In a robot joint's motor, a ball bearing 40 × 52 × 7 mm sits in an end shield, and its outer ring must be held there against up to 270 N. It stands 0.03 mm proud of the shield's face. That face is the datum.

A ring brake, 74 mm in outer and 49 mm in inner diameter, mounts over the same place, with its flat face 2 mm from the shield. Its three M3 screws pass into the shield on a 66 mm circle at 0°, 120° and 240°. Three more M3 threads are free for you on a 62 mm circle at 30°, 150° and 270°. All angles run clockwise as seen from the brake. A snap ring of 43.1 mm turns with the shaft inside the 2 mm gap. A cable bracket stands 37.5 mm from the axis. We need 3,000 a year.

The piece fills the 2 mm between shield and brake, so it is a flat ring of 2 mm plate and also serves as the brake's seat. S355 is cut by laser, which gives the outline and the brake's three holes in one setting. The other three are drilled and countersunk in a jig, and zinc plating protects it.

The 48.5 mm inner diameter leaves 1.75 mm of radial overlap on the bearing's outer ring, and 2.7 mm of room round the turning snap ring. The outer diameter is the brake's 74 mm, which stays 0.5 mm clear of the bracket.

Its own three screws are countersunk, since any proud head would tilt the brake. The sinks are 1.7 mm deep. At 270 N each screw sees 90 N. The brake's screws pass through plain 3.4 mm holes, so the bearing stays held when the brake is taken off.

The part in OpenSCAD (millimetres):

```openscad
// Bearing retainer. z = 0 is the brake's side, where the countersinks open; z = 2 lies on the shield's face.

$fn = 192;
eps = 0.3;

CLEAR = 3.4;
SINK = 6.8;  // countersinks for ISO 10642

RETAINER_T = 2;
BRAKE_D = 74;
BORE_D = 48.5;
BRAKE_CIRCLE_D = 66;
RETAINER_CIRCLE_D = 62;


module bolt_circle(d, count, start = 0) {
    for (k = [0 : count - 1])
        rotate([0, 0, start + 360 * k / count])
            translate([d / 2, 0, 0])
                children();
}

module clearance_hole() {
    translate([0, 0, -eps])
        cylinder(h = RETAINER_T + 2 * eps, d = CLEAR);
}

module countersunk_hole() {
    clearance_hole();
    // 90 degree cone, its tip inside the clearance hole
    translate([0, 0, -eps])
        cylinder(h = SINK / 2 + eps, r1 = SINK / 2 + eps, r2 = 0);
}

module retainer_blank() {
    difference() {
        cylinder(h = RETAINER_T, d = BRAKE_D);
        translate([0, 0, -eps])
            cylinder(h = RETAINER_T + 2 * eps, d = BORE_D);
        bolt_circle(BRAKE_CIRCLE_D, 3)
            clearance_hole();
    }
}

module retainer() {
    difference() {
        retainer_blank();
        bolt_circle(RETAINER_CIRCLE_D, 3, 30)
            countersunk_hole();
    }
}

retainer();
```
